- Carries the magnets of an outer-rotor motor and closes their magnetic circuit.
- Datum: the face of the rotor's end wall that the ring stands on. A spigot, 85.88 mm across and 4.7 mm long, rises from it.
- Magnets: 20 arcs, each about 11 mm wide, 25 long and 2.5 thick, with an outer radius of 42.85 mm. They lie from 6.2 to 31.2 mm and need 0.05 mm for adhesive. About 1 T crosses the air gap.
- A housing with a 98 mm bore turns round the ring at another speed. From 27.2 mm on, the housing's cover surrounds the ring instead, with a cast bore that tapers from 95.6 mm to 95.0 mm at 31.7 mm.
- Torque: 4.6 N m at peak, at up to 1,170 rpm.
- Warm, dry to slightly greasy.
- Yearly need: 1,000.

The ring must carry flux, so it is mild steel, turned from tube. The magnets and their adhesive set the bore at 85.8 mm.

The wall follows from the flux. Half of each magnet's flux turns off to either side, so 5.6 mm of magnet at 1 T feeds the wall. At 3.6 mm it runs at about 1.6 T, short of saturation in mild steel. The outside is then 93 mm, which leaves 2.5 mm to the housing and 1 mm to its cover at the ring's far end. So the cover limits the outside, not the housing's bore.

The same bore runs through to the spigot and grips it with 0.08 mm of interference. I estimate that this holds 20 N m, against 4.6. One bore for magnets and spigot means one chucking, and the magnets run true to the end wall.

The ring is 31.7 mm long and covers the magnets with 0.5 mm to spare. A 0.5 mm chamfer leads it onto the spigot.

The model, in FreeCAD:

```python
"""Rotor ring. Its press fit on the end wall's spigot holds 20 N m or more, against 4.6.

The datum, on which the ring stands, is at z = -3.2, and the magnets begin at z = 3."""

import math
import FreeCAD as App
import Part
from FreeCAD import Vector

STATOR_R = 40
STACK_Z = 3
LAMINATION_T, LAMINATIONS = 0.5, 50
AIR_GAP = 0.4
MAGNET_T = 2.5
ROTOR_R = 46.5
BELL_Z = -4.2
BELL_FLANGE_T = 1
STACK = LAMINATIONS * LAMINATION_T
STACK_END = STACK_Z + STACK
ROTOR_BORE_R = STATOR_R + AIR_GAP + MAGNET_T
ROTOR_START = BELL_Z + BELL_FLANGE_T
ROTOR_END = STACK_END + 0.5


def chamfered(corners):
    """The points of a turned outline. A corner is (r, z), or (r, z, chamfer)."""
    points = []
    for before, corner, after in zip(corners[-1:] + corners[:-1], corners, corners[1:] + corners[:1]):
        if len(corner) == 2:
            points.append(corner)
            continue
        for other in (before, after):
            share = corner[2] / math.dist(corner[:2], other[:2])
            points.append((corner[0] + share * (other[0] - corner[0]), corner[1] + share * (other[1] - corner[1])))
    return points


def half_section(corners):
    points = [Vector(r, 0, z) for r, z in chamfered(corners)]
    return Part.Face(Part.makePolygon(points + points[:1]))


ROTOR_RING = [(ROTOR_BORE_R, ROTOR_START, 0.5), (ROTOR_R, ROTOR_START, 0.3), (ROTOR_R, ROTOR_END, 0.5), (ROTOR_BORE_R, ROTOR_END, 0.3)]

ring = half_section(ROTOR_RING).revolve(Vector(0, 0, 0), Vector(0, 0, 1), 360)

result = ring
Part.show(result)
```
